The small gear of an open bevel pair that turns a concrete mixer's drum. Low cost matters more than quiet running.

- The axes cross at right angles. All distances count from the crossing.
- Ring gear: as-cast iron, 126 teeth, module 5 at 315 mm radius, 20° pressure angle, face from 300 to 336 mm. At 315 mm its tooth tips lie 26.75 mm and its tooth bottoms 37.5 mm from the pinion's axis.
- Ratio 10.5:1.
- The ring may run up to 1 mm nearer; the teeth must not jam.
- Shaft: 15 mm, with a 5 mm key standing 2 mm proud. Shims begin at 330 mm, a retaining ring sits at 301 mm.
- Torque 8.6 Nm at 290 rpm, with jolts from stones.
- No lubrication; cement dust.
- 20,000 a year.

The ratio asks for 126/10.5 = 12 teeth. At 20° a plain 12-tooth gear would be undercut at the roots, so I shift the profile outward by 0.35 module; about 0.3 is enough to avoid it.

The tooth force is 8.6 Nm/0.03 m = 290 N, small for module 5 teeth 29 mm long. So sand-cast iron will do with its teeth left as cast, which saves gear cutting. The teeth taper toward the crossing of the axes, and this taper lets the pattern leave the sand. Below 29.2 mm radius (at 315 mm) they spread further, for draft and a stronger root.

Tips reach 35.5 mm at 315 mm, 2 mm short of the ring's tooth bottoms. Backlash is 2.2 mm. If the ring comes 1 mm nearer, it uses up 2 × tan 20° = 0.73 mm of that on the involute flanks, which leaves 1.47 mm. But the ring's tooth tips also reach the spread roots, and there only about 0.8 mm is left at the small end. With a backlash of 1.6 mm it would be about 0.2 mm, too little for teeth left as cast: they could jam. So I make the pinion's teeth 0.6 mm thinner than that backlash would ask, 7.7 mm instead of 8.3 mm at 30 mm radius.

Only the 15 mm bore, the faces and the broached keyway are machined.

The part in FreeCAD (millimetres):

```python
"""Pinion."""

from math import acos, cos, degrees, pi, radians, sin, tan

import FreeCAD as App
import Part
from FreeCAD import Vector

MODULE, RING_TEETH, PINION_TEETH, PRESSURE, SHIFT, BACKLASH = 5, 126, 12, 20, 0.35, 2.2
RING_BACKLASH = 0.8  # the ring's teeth give this much of it; the pinion's are thinned by the rest
PITCH_R, PINION_R = MODULE * RING_TEETH / 2, MODULE * PINION_TEETH / 2
PINION_X, PINION_TIP, PINION_ROOT = (301, 330), 35.5, 25.5
SHAFT_D = 15
KEY = 5
KEYWAY = 9.8


def polar(r, angle):
    return r * cos(radians(angle)), r * sin(radians(angle))


def pinion_blank(start, end):
    base, involute = PINION_R * cos(radians(PRESSURE)), lambda a: tan(a) - a
    thick = MODULE * (pi / 2 + 2 * SHIFT * tan(radians(PRESSURE))) - (BACKLASH - RING_BACKLASH)
    half = lambda r: degrees(thick / 2 / PINION_R + involute(radians(PRESSURE)) - involute(acos(base / r)))
    flank = [(r, half(r)) for r in (base + 1, PINION_R + 2, PINION_TIP)]
    root = flank[0][1] + 2  # the flanks spread below the involute, for draft
    pitch = 360 / PINION_TEETH

    def section(z):
        at = lambda r, angle: Vector(*polar(r * z / PITCH_R, angle), z)
        edges = []
        for k in range(PINION_TEETH):
            mid = 90 + pitch * k
            rise = [at(r, mid - a) for r, a in flank]
            fall = [at(r, mid + a) for r, a in reversed(flank)]
            foot = at(PINION_ROOT, mid + root)
            edges += [
                Part.LineSegment(at(PINION_ROOT, mid - root), rise[0]).toShape(),
                Part.Arc(*rise).toShape(),
                Part.Arc(rise[2], at(PINION_TIP, mid), fall[0]).toShape(),
                Part.Arc(*fall).toShape(),
                Part.LineSegment(fall[2], foot).toShape(),
                Part.Arc(foot, at(PINION_ROOT - 1, mid + pitch / 2), at(PINION_ROOT, mid + pitch - root)).toShape(),
            ]
        return Part.Wire(edges)

    return Part.makeLoft([section(z) for z in (start, end)], True, True)


def keyed_bore(length):
    bore = Part.makeCylinder(SHAFT_D / 2, length)
    return bore.fuse(Part.makeBox(KEYWAY, KEY, length, Vector(0, -KEY / 2, 0)))


result = pinion_blank(*PINION_X).cut(keyed_bore(PINION_X[1] + 1))
Part.show(result)
```
